Where the wheel arch is cut into a delivery robot's plastic end shell, you look at a raw 3 mm edge with a hollow behind it. Give that edge some depth, on the right-hand half arch from the seam above the axle down to the sill.

Heights are from the ground, widths from the centreline. The axle is at height 250 and the arch's radius is 296 mm. The seam lies 1 mm beyond the axle. The sill is at height 128. The shell's cheek narrows toward the bottom: its edge is 416 mm out at the top, 414 at height 540, 412 at 520, 411 at 500, 409 at 440, 406 at 335, 393 at 250, 371 at 180 and 352 at 128. The part must not show past it.

The tyre is 500 mm in diameter and 130 wide, its middle 360 mm out, and rises 25 mm. At the front it also steers about an upright axis 290 mm out, its leading edge inward by up to 23 degrees. The steel stay that carries the shell over the wheel reaches 335 mm out, at heights 541 to 546. The shell is ASA. Mud, stones and sun; 40 a year.

An arch of constant radius can be rolled from a flat strip, so no forming tool is needed, only a simple round form. I laser-cut 3 mm ASA sheet and roll it hot. ASA on ASA can be solvent-bonded to the shell, and it takes the same paint.

The outer radius is 295.85 mm, which leaves 0.15 mm for the bond inside the 296 mm arch. The strip spans 113.3 degrees and ends about 4 mm above the sill. At full bump the tyre still has nearly 18 mm to the liner's inner face when it runs straight, and about 12 mm at full lock.

The inner edge is straight, 338 mm from the centreline and 3 mm clear of the stay. The outer edge follows the cheek's points from the foot to the seam. Above height 440 the cheek is curved: a straight edge from there to 417 mm at height 538 would show some 3 mm past it. So the edge passes through 411 mm at height 500, 412 at 520, 414 at 540 and 416 at the top. The strip is 78 mm wide at the top and tapers to about 15 mm at the foot. I cut that curve in the flat, before rolling, so the liner needs no trimming once it is in the shell.

CAD program (FreeCAD, mm):

```python
"""Right liner."""

import math
import FreeCAD as App
import Part
from FreeCAD import Vector

TYRE_D = 500
AXLE_Z = TYRE_D / 2
SIDE_Y = 418
WALL = 3
BOND = 0.15
ARCH_R = 296
SEAM = 1
LINER_R, LINER_IN, LINER_ARC, LINER_TAPER = ARCH_R - BOND, 338, 113.3, ((352, 128), (371, 180), (393, 250), (406, 335), (409, 440), (411, 500), (412, 520), (414, 540), (416, 546))
LINER_START = math.degrees(math.asin(SEAM / LINER_R))
Y = Vector(0, 1, 0)


def outline(points):
    """A face from its corners."""
    return Part.Face(Part.makePolygon([*points, points[0]]))


def liner_arc():
    """Half an arch, about its axle: from low on the -x side up to the seam."""
    r, foot = LINER_R, math.radians(LINER_START + LINER_ARC)
    corners = [(r - WALL, LINER_IN), (r - WALL, SIDE_Y - 1), (r, SIDE_Y - 1), (r, LINER_IN)]
    section = outline([Vector(-d * math.sin(foot), y, d * math.cos(foot)) for d, y in corners])
    return section.revolve(Vector(0, 0, 0), Y, LINER_ARC)


def make_right_liner():
    """The solid's z counts from the axle, LINER_TAPER from the ground. The outer edge follows the end shell's cheek."""
    taper = [*LINER_TAPER, (SIDE_Y + 5, LINER_TAPER[-1][1]), (SIDE_Y + 5, LINER_TAPER[0][1])]
    outside = outline([Vector(0, y, z - AXLE_Z) for y, z in taper]).extrude(Vector(-ARCH_R, 0, 0))
    return liner_arc().cut(outside)


result = make_right_liner()
Part.show(result)
```
